Each end of a drone's box-shaped body must be closed against rain and dust round the 58 mm tube that leaves it, while the cooling slots beside the tube stay open. From the tube's axis, the shell's inside is 111 mm wide and 77 mm high with its corners cut 8.1 mm at 45 degrees, and it ends 1.5 mm beyond a flat aluminium bulkhead. That bulkhead has openings out to 45 mm each side and 34 mm up and down, a solid ring round the tube out to 31.5 mm radius, cooling slots from 48 mm outward, and M2.5 threads 36 mm to each side on the centreline. There is no load but handling and spray; 400 a year.

This is a cover with sealant behind it, so what matters is the overlap on the bulkhead. I rout it from 1.5 mm phenolic laminate, which brings it flush with the shell's end.

At 94.6 mm wide it reaches 47.3 mm from the axis. That covers the openings by 2.3 mm and stops 0.7 mm short of the cooling slots. At 76.8 mm high it overlaps the bulkhead's rim by 4.4 mm above and below. With these two sizes the square corners just pass inside the shell's cut corners, so they need no trimming.

The centre hole is 58.6 mm, 0.3 mm clear of the tube all round, and leaves 2.2 mm of sealing land on the bulkhead's ring. Two 2.9 mm holes take the M2.5 screws, with 5 mm of laminate between each and the centre hole.

CAD program (CadQuery, mm):

```python
"""End plate."""

import cadquery as cq

CLEAR = {2.5: 2.9, 3: 3.4, 4: 4.5}
PLATE = 1.5
END_SCREW_X = 36
END_PLATE = (94.6, 76.8)
SPINE_D = 58
SPINE_BORE = SPINE_D + 0.3

END_PLATE_HOLES = [(side * END_SCREW_X, 0) for side in (-1, 1)]

plate = (
    cq.Workplane("XY")
    .rect(*END_PLATE)
    .extrude(PLATE)
    .faces(">Z")
    .workplane(origin=(0, 0, PLATE))
    .hole(SPINE_BORE + 0.3)
    .pushPoints(END_PLATE_HOLES)
    .hole(CLEAR[2.5])
)

result = plate
```
